Design the plate that closes each end of a welded clamp box; 50 a year. Take y from the middle and z upward, with the axis of the carried 127 mm rod at z 50. The rod passes under this plate and must not touch it.

The top plate's underside is at z 450, the front and rear walls have their inner faces at y ±83, and the lower edge belongs at z 80. The front wall is screwed on and comes off. The rear wall is 6 mm thick and has slots for an 8 mm plate, 30.2 mm high, at z 130 and 400.

The mechanism behind is assembled and serviced through this plate, along these axes:
- (±45, 408): pins with 22 mm heads, pushed by a press ram up to 40 mm across
- (±32, 150): 25 mm pins, later greased from here
- (±12, 172): M8 socket screws with 13 mm heads
- (0, 267): a 25 mm pin and its guide block, 25.8 × 32 mm

Pins and screws go in endways, so this plate is a wall full of doors. It is 8 mm S355, laser cut, because all its features are plain outlines and it gets welded to the top plate and the rear wall.

The openings follow what must pass. The upper pair is 44 mm for the press ram. The middle one is also 44 mm, since the guide block measures 39 mm across its rounded corners. The 25 mm pins get 30 mm, and the screws 16 mm for head and driver. The narrowest web, between a screw hole and a pin hole, is 6.7 mm.

Below, a 66 mm radius round the rod's axis leaves 2.5 mm all round, so the rod never rests here. The notch's corners are rounded to 5 mm.

Two tabs, 30 mm high and 6 mm long, drop into the rear wall's slots and end flush outside.

The part in build123d (millimetres):

```python
"""End plate, drawn flat: x is the brief's y, y is its z, and the thickness runs along z."""

import functools
import math
from build123d import *

ROD_Z = 50
TOP_Z = 460
TOP_T = 10
UNDER_Z, SKIRT_Z = TOP_Z - TOP_T, 80
SIDE_T = 6
INNER_Y = 83
END_T = 8
ROD_NOTCH_R = 66
CAP_ACCESS_D, PIVOT_ACCESS_D, SCREW_ACCESS_D = 44, 30, 16  # let reamers, pins, a ram, a driver and a grease gun through the end plates
TAB_W = 30
WALL_TABS = (130, 400)
PIVOT_Y = 32
PIVOT_Z = 150
TAIL_Y = 55
TAIL_Z = 225
TOGGLE_L = 42
CROSSHEAD_Y = 22
SLIDE_RISE = 16
TOGGLE_LEAN = math.degrees(math.asin((TAIL_Y - CROSSHEAD_Y) / TOGGLE_L))
CROSSHEAD_Z = TAIL_Z + TOGGLE_L * math.cos(math.radians(TOGGLE_LEAN))
KEEPER_SCREW = (12, 172)
STROKE = 25
SPIGOT = 8
PISTON_H = 26
GLAND_H = 30
GLAND_Z = 315
BARREL_Z, BARREL_L = GLAND_Z + GLAND_H - SPIGOT, STROKE + PISTON_H
CAP_Z = BARREL_Z + BARREL_L - SPIGOT
CAP_PIN_Y, CAP_PIN_H = 45, 28
SIDES = (-1, 1)


def rounded(corners):
    """A face from corners (x, y) or (x, y, radius)."""
    face = Face(Wire.make_polygon([(*c[:2], 0) for c in corners]))
    face = face if face.normal_at().Z > 0 else -face
    for x, y, *radius in corners:
        if radius:
            face = face.fillet_2d(radius[0], [face.vertices().sort_by_distance((x, y, 0))[0]])
    return face


def mirrored(half):
    return [*half, *[(-c[0], *c[1:]) for c in reversed(half)]]


def round_corners(sketch, radius, places):
    fillet([sketch.vertices().sort_by_distance((*p, 0))[0] for p in places], radius)


SLIDE_Z = CROSSHEAD_Z + SLIDE_RISE


def add_tabs(heights):
    with Locations(*[(INNER_Y, z) for z in heights]):
        Rectangle(2 * SIDE_T, TAB_W)


def notch_corners(radius):
    return [(s * math.sqrt(radius**2 - (SKIRT_Z - ROD_Z) ** 2), SKIRT_Z) for s in SIDES]


@functools.cache
def make_end_plate():
    with BuildPart() as plate:
        with BuildSketch() as outline:
            add(rounded(mirrored([(INNER_Y, SKIRT_Z), (INNER_Y, UNDER_Z)])))
            with Locations((0, ROD_Z)):
                Circle(ROD_NOTCH_R, mode=Mode.SUBTRACT)
            round_corners(outline, 5, notch_corners(ROD_NOTCH_R))
            add_tabs(WALL_TABS)
            for y, z, d in ((CAP_PIN_Y, CAP_Z + CAP_PIN_H, CAP_ACCESS_D), (PIVOT_Y, PIVOT_Z, PIVOT_ACCESS_D), (*KEEPER_SCREW, SCREW_ACCESS_D)):
                with Locations((-y, z), (y, z)):
                    Circle(d / 2, mode=Mode.SUBTRACT)
            with Locations((0, SLIDE_Z)):
                Circle(CAP_ACCESS_D / 2, mode=Mode.SUBTRACT)
        extrude(amount=END_T)
    return plate.part


result = make_end_plate()
```
